The cables from a cart's frame enter its control cabinet through the back wall. The wall is steel sheet of only 1.9 mm, too thin to hold screwed cable glands. This part holds them.

Datum: the centre of the wall's cable slot, which is 620 mm wide and 44 mm high with round ends.

- Thirteen M12 x 1.5 glands at x = ±12, ±36, ±60, ±84, ±108, ±180 and 290 mm.
- Two M20 x 1.5 glands at ±140 mm, and two M32 x 1.5 at ±235 mm.
- All on the slot's centre line. Their threads are 8 mm long, and there is no room for nuts inside.
- Free area on the wall's outside: 730 x 140 mm.
- No dust or splashes may pass between the wall and this part.
- One per cabinet, 40 a year.

Without nuts, the glands need threads in the part itself. At 1.5 mm pitch the cabinet's 1.9 mm sheet would give little more than one turn. A plate of 4.76 mm gives about three, and the 8 mm gland threads still pass right through.

The plate is 670 x 96 mm. It overlaps the slot by 25 mm at each end and 26 mm above and below, so a weld to the wall's outside runs well clear of the threads and closes the joint. Its corners are rounded to 8 mm. Mild steel S235 welds to the sheet.

All 17 holes lie on one line at the places given, so each cable runs straight in. The laser cuts outline and holes together, which keeps their spacing right, and the holes are then tapped.

The part in build123d (millimetres):

```python
"""Gland plate."""

from build123d import *

PL5 = 4.76
SIDES = (-1, 1)
GLAND_PLATE = (670, 96)
FIELD_LEADS = ("front left lamp", "charger pilot", "left brake", "front sensor", "rear left lamp", "rear sensor", "rear right lamp", "right brake", "brake release", "front right lamp")
FIELD_X = {name: 24 * (k - (len(FIELD_LEADS) - 1) / 2) for k, name in enumerate(FIELD_LEADS)}
CONTROLLER_X = 235
SOCKET_X = 55
BATTERY_GLAND_X, ENCODER_X, COAX_X = 140, CONTROLLER_X - SOCKET_X, 290
SIGNAL_GLANDS = [*FIELD_X.values(), COAX_X, -ENCODER_X, ENCODER_X]
GLAND_HOLES = [*[(x, 12) for x in SIGNAL_GLANDS], *[(s * BATTERY_GLAND_X, 20) for s in SIDES], *[(s * CONTROLLER_X, 32) for s in SIDES]]

with BuildPart() as plate:
    with BuildSketch():
        RectangleRounded(*GLAND_PLATE, 8)
    extrude(amount=PL5)
    for x, thread in GLAND_HOLES:
        with Locations((x, 0)):
            Hole(thread / 2)

result = plate.part
```
